Instruments stand directly on this part, the working face of a laboratory table.

- It covers a steel plate of 750 x 900 mm with 10 mm corner radii, flush at the edges.
- The plate has open holes of up to 24 mm diameter, which must not be felt through the face.
- M6 threads in the plate, from its centre: (±350, 0) and (±350, ±400) mm.
- An instrument's foot may press with 600 N anywhere, also over a hole.
- It is wiped often with isopropanol and should not glare under lamps.
- It comes off now and then, to reach screws in the plate.
- 100 a year.

The face needs a hard, rust-free skin that lies flat by itself. Stainless 430 stands up to isopropanol and indoor air. Laser cutting gives the outline and the six holes in one operation.

Over a 24 mm hole, 4 mm of steel bends by only about 0.002 mm under a 600 N foot, so the holes cannot be felt. At about 21 kg the sheet also lies down under its own weight, and six screws near the long edges are enough to keep it in place. Their holes are 6.6 mm, which allows for small errors in position.

The surface is sanded matt against glare, and the same belt rounds the cut edges. It is then passivated. The pan heads stay proud of the surface, a trade-off for a plain flat sheet without countersinks.

The part in build123d (millimetres):

```python
"""Face sheet."""

from build123d import *

TOP_W = 750
TOP_D = 900
TOP_CORNER_R = 10
FACE_T = 4
FACE_SCREW, FACE_SCREW_X, FACE_SCREW_Y = 6, 350, 400
FACE_SCREWS = [(x, y) for x in (FACE_SCREW_X, -FACE_SCREW_X) for y in (-FACE_SCREW_Y, 0, FACE_SCREW_Y)]
CLEAR = {3: 3.4, 4: 4.5, 5: 5.5, 6: 6.6, 8: 9}

with BuildPart() as sheet:
    with BuildSketch():
        RectangleRounded(TOP_W, TOP_D, TOP_CORNER_R)
        with Locations(*FACE_SCREWS):
            Circle(CLEAR[FACE_SCREW] / 2, mode=Mode.SUBTRACT)
    extrude(amount=FACE_T)

result = sheet.part
```
